Design the stop that ends a carriage's travel on a hung rail, 35 mm wide. One shape must serve both ends of the line; 120 are needed a year. Heights count from the rail's top, widths from its middle.

- Carriage: 5.5 kg at 0.25 m/s, after which its motor can go on pushing with 40 N.
- Its flat end wall offers a landing from 37.5 to 97.5 mm on each side, up to 52 mm high. Two rubber buffers, 15 mm across with M4 studs, go between.
- A distance sensor on that wall, 71 mm to one side and 11 mm up, must see the stop. Its nut is 21 mm across. The side changes with the end of the line.
- Cable trolleys must pass through. They fill 14.4 to 53.4 mm on each side, up to 20.3 mm high.
- Two M6 bolts come up through the rail, 20 and 38 mm behind the stop's face.
- Wet greenhouse air.

Trolleys pass on both sides of the middle, so the stop stands on a narrow neck and bridges them. The neck is 22 mm wide, which leaves 3.4 mm to the trolleys. Each opening reaches out to 58 mm and up to 28 mm.

Outside the openings, a leg on each side comes down to rail height as a target for the sensor. Having two legs makes the part symmetrical, so it fits either end.

The buffers sit at 50 mm out and 38 mm up, above the sensor's nut. If they give 3 mm, the impact of 0.17 J peaks near 115 N. At the foot's first bolt hole that makes 115 × 38/41 = 107 MPa, inside S235's yield.

I cut it from 4 mm sheet by laser and fold one foot, 48 mm long, for the two bolts. That needs no special tool. Zinc plating protects it.

CAD program (FreeCAD, mm):

```python
"""End stop."""

import math

import FreeCAD as App
import Part
from FreeCAD import Vector

CLEAR = {2.2: 2.5, 3: 3.4, 4: 4.5, 6: 6.6, 8: 9}
PLATE = 3
STOP_NECK, STOP_W, STOP_ARCH_W, STOP_ARCH_H, STOP_H, STOP_FOOT = 22, 160, 116, 28, 48, 48
STOP_T, STOP_R, STOP_BOLTS = 4, 4, (20, 38)  # bolted from below, so that only the low heads hang under the rail, where the middle of each trolley passes
BUFFER_Y = 50
BUFFER_Z = 38


def bent_section(height, length, t, r):
    """The section of a sheet bent to an L in the XZ plane, with inside radius r at the corner."""
    c = t + r
    k = math.sqrt(0.5)
    inside, outside = (
        Part.Arc(Vector(c, 0, c - q), Vector(c - q * k, 0, c - q * k), Vector(c - q, 0, c)).toShape()
        for q in (r, r + t)
    )
    lines = [
        Part.makePolygon([Vector(0, 0, c), Vector(0, 0, height), Vector(t, 0, height), Vector(t, 0, c)]),
        Part.makePolygon([Vector(c, 0, t), Vector(length, 0, t), Vector(length, 0, 0), Vector(c, 0, 0)]),
    ]
    return Part.Face(Part.Wire([*lines[0].Edges, inside, *lines[1].Edges, outside]))


def rounded_plate(w, h, y, z):
    """A plate on the YZ plane with its low corner at y, z and all four corners rounded."""
    plate = Part.makeBox(STOP_T, w, h, Vector(0, y, z))
    corners = [e for e in plate.Edges if e.BoundBox.XLength > STOP_T / 2]
    return plate.makeFillet(PLATE, corners)


def stop_face():
    """The end stop's cross bar, with a flag for the end sensor on each side of the trolley's arch."""
    bar = rounded_plate(STOP_W, STOP_H, -STOP_W / 2, 0)
    arch_w = (STOP_ARCH_W - STOP_NECK) / 2
    for y in (STOP_NECK / 2, -STOP_ARCH_W / 2):
        bar = bar.cut(rounded_plate(arch_w, 2 * STOP_ARCH_H, y, -STOP_ARCH_H))
    neck_h = STOP_T + STOP_R
    bar = bar.cut(Part.makeBox(STOP_T, STOP_NECK, 2 * neck_h, Vector(0, -STOP_NECK / 2, -neck_h)))
    for y in (BUFFER_Y, -BUFFER_Y):
        bar = bar.cut(Part.makeCylinder(CLEAR[4] / 2, 3 * STOP_T, Vector(-STOP_T, y, BUFFER_Z), Vector(1, 0, 0)))
    return bar


foot = bent_section(STOP_ARCH_H / 2, STOP_FOOT, STOP_T, STOP_R)
foot.translate(Vector(0, -STOP_NECK / 2, 0))
stop = stop_face().fuse(foot.extrude(Vector(0, STOP_NECK, 0))).removeSplitter()
for x in STOP_BOLTS:
    stop = stop.cut(Part.makeCylinder(CLEAR[6] / 2, 3 * STOP_T, Vector(x, 0, -STOP_T)))

result = stop
Part.show(result)
```
